- Two of these upright plates brace the firewall of a pusher UAV against the frame ahead of it.
- Datum: x from the centreline, y aft and z up from the wing's leading edge.
- Frame: rear face at y = 236, 6 thick. Firewall: front face at y = 341, 9 thick. Both are mortised for a 24 mm tab at x = ±52, centred on z = -106.
- Above lies a plywood shelf, 4 thick and about 142 wide, with its underside at z = -80.
- The hull's inside at x = 52 is no higher than z = -142.
- Load: engine, muffler and propeller weigh 1.5 kg, centred about 105 behind the firewall's middle. At 4 g that is 6.2 N·m, and the engine adds up to 5 N·m of torque.
- Oil, petrol and vibration.
- 40 a year.

The shelf alone would let the firewall nod: it is a 4 mm plate bent the weak way, with a second moment of about 760 mm⁴. Two upright plates, 4 mm thick and 52 mm deep, have 2 × 4 × 52³ / 12 = 93,700 mm⁴, over a hundred times more. Glued under the shelf, they make a channel with it, which also resists the engine's torque.

The plate is a plain rectangle, 105 × 52 mm, laser-cut from birch plywood and varnished against fuel. Its lower edge is at z = -132, 10 mm clear of the hull. One tab at each end, 24 mm tall and 6 mm long, goes right through the frame and two thirds into the firewall. The plate is the same on both faces and end for end, so one pattern serves left and right.

The model, in build123d:

```python
"""Engine cheek. Two of them and the shelf make a channel, tenoned at both ends, that ties the firewall to the rear frame.

Drawn lying flat: x here is the aircraft's y, and y its z; the thickness runs along z, centred on 0."""

from build123d import *

POD_ROWS = [  # y, half width, height over the seam, depth under it, fullness of the top
    (-550, 0, 0, 0, 2.1),
    (-541, 26, 20, 28, 2.1),
    (-516, 51, 40, 55, 2.1),
    (-477, 74, 59, 82, 2.1),
    (-417, 95, 78, 111, 2.1),
    (-325, 117, 94, 145, 2.1),
    (-240, 128, 99, 165, 2.2),
    (-150, 131, 94, 174, 2.3),
    (-60, 128, 79, 171, 2.5),
    (0, 124, 65, 164, 2.7),
    (60, 118, 56, 153, 2.9),
    (130, 111, 55, 137, 3.0),
    (190, 104, 56, 122, 3.0),
    (270, 94, 57, 104, 3.0),
    (350, 82, 57, 87, 3.0),
]
POD_END = POD_ROWS[-1][0]
FRAME_T, FIREWALL_T, TRAY_T = 6, 9, 4
FIREWALL_Y = POD_END - FIREWALL_T / 2
SHELF_Z = -76
TAB_W = 24
CHEEK_DEPTH = 52
CHEEK_TAB_Z = -106
BOW_Y = 210
CROSS_MEMBER = (100, 40, 58)
GEAR_FRAME_Y = (BOW_Y - (CROSS_MEMBER[1] + FRAME_T) / 2, BOW_Y + (CROSS_MEMBER[1] + FRAME_T) / 2)


def plate(sketch, thickness):
    """A flat piece, centred on its own XY plane."""
    with BuildPart() as flat:
        extrude(sketch, thickness / 2, both=True)
    return flat.part


front, rear, top = GEAR_FRAME_Y[1] + FRAME_T / 2, FIREWALL_Y - FIREWALL_T / 2, SHELF_Z - TRAY_T
with BuildSketch() as face:
    with Locations(((front + rear) / 2, top - CHEEK_DEPTH / 2)):
        Rectangle(rear - front, CHEEK_DEPTH)
    with Locations((front, CHEEK_TAB_Z), (rear, CHEEK_TAB_Z)):
        Rectangle(2 * FRAME_T, TAB_W)

result = plate(face.sketch, TRAY_T)
```
